A sliding handle on an air-powered lifting arm needs a place for four air parts in front of the operator. They are a regulator with a 42 x 36 mm body and two M4 screws 30 mm apart; a tube terminal of 26 x 56 mm with two M4 screws 44 mm apart, upright; and a paddle switch and a start button with 12 mm threaded stems, 24 mm long, held by 18 mm nuts from behind. All are carried by a steel slide bar 36 mm wide and 10 mm thick, which runs upright behind them. The stems must pass beside the bar, and a person may lean on the edge with 200 N. Forty a year.

The stems decide the outline. They can't pass through the bar, so the two controls go on a tab to its right, 37 mm from the bar's centreline, where the nuts clear the bar's edge by almost 9 mm. They are 54 mm apart in height, so a hand on the paddle doesn't brush the start button. The regulator sits to the left, and the terminal in front of the bar.

A 5 mm S355 plate lets the M4 screws hold by 4 mm, or more than five turns of thread. Leaning on the left edge, 66 mm outside the bar, bends it with 13 200/400 = 33 MPa.

Main field and tab are one laser-cut piece with 12 mm corners, welded to the bar. The terminal's holes lie over the bar, so all holes are drilled and tapped before welding.

The part in build123d (millimetres):

```python
"""Panel, from the middle of the main field's back: x to the operator's right, y up. The slide bar's centreline lies at x = 34."""

from build123d import *

END_PLAY = 0.5  # on the diameter of a hole for a control's stem
BUTTON_D = 12
PANEL_SIZE = (100, 96, 5)
PANEL_TAB_SIZE, PANEL_TAB_AT, PANEL_CONTROLS = (56, 92), (58, 52), ((71, 26), (71, 80))  # the brake switch and the start button
VALVE_SCREWS = 44
REGULATOR_SCREWS = 30


def row(count, pitch):
    return [pitch * (k - (count - 1) / 2) for k in range(count)]


PANEL_REGULATOR, PANEL_TERMINAL = (-20, 24), (30, -19)
PANEL_HOLES = [(PANEL_REGULATOR[0] + x, PANEL_REGULATOR[1]) for x in row(2, REGULATOR_SCREWS)] + [(PANEL_TERMINAL[0], PANEL_TERMINAL[1] + y) for y in row(2, VALVE_SCREWS)]
ON_XY = (Align.CENTER, Align.CENTER, Align.MIN)


def cut_holes(places, diameter, depth, z=0):
    """Holes from height z upward; a negative depth goes down."""
    with Locations(*[(x, y, z + min(depth, 0)) for x, y in places]):
        Cylinder(diameter / 2, abs(depth), align=ON_XY, mode=Mode.SUBTRACT)


with BuildPart() as part:
    with BuildSketch():
        RectangleRounded(*PANEL_SIZE[:2], 12)
        with Locations(PANEL_TAB_AT):
            RectangleRounded(*PANEL_TAB_SIZE, 12)
    extrude(amount=PANEL_SIZE[2])
    cut_holes(PANEL_HOLES, 4, PANEL_SIZE[2])
    cut_holes(PANEL_CONTROLS, BUTTON_D + END_PLAY, PANEL_SIZE[2])

result = part.part
```
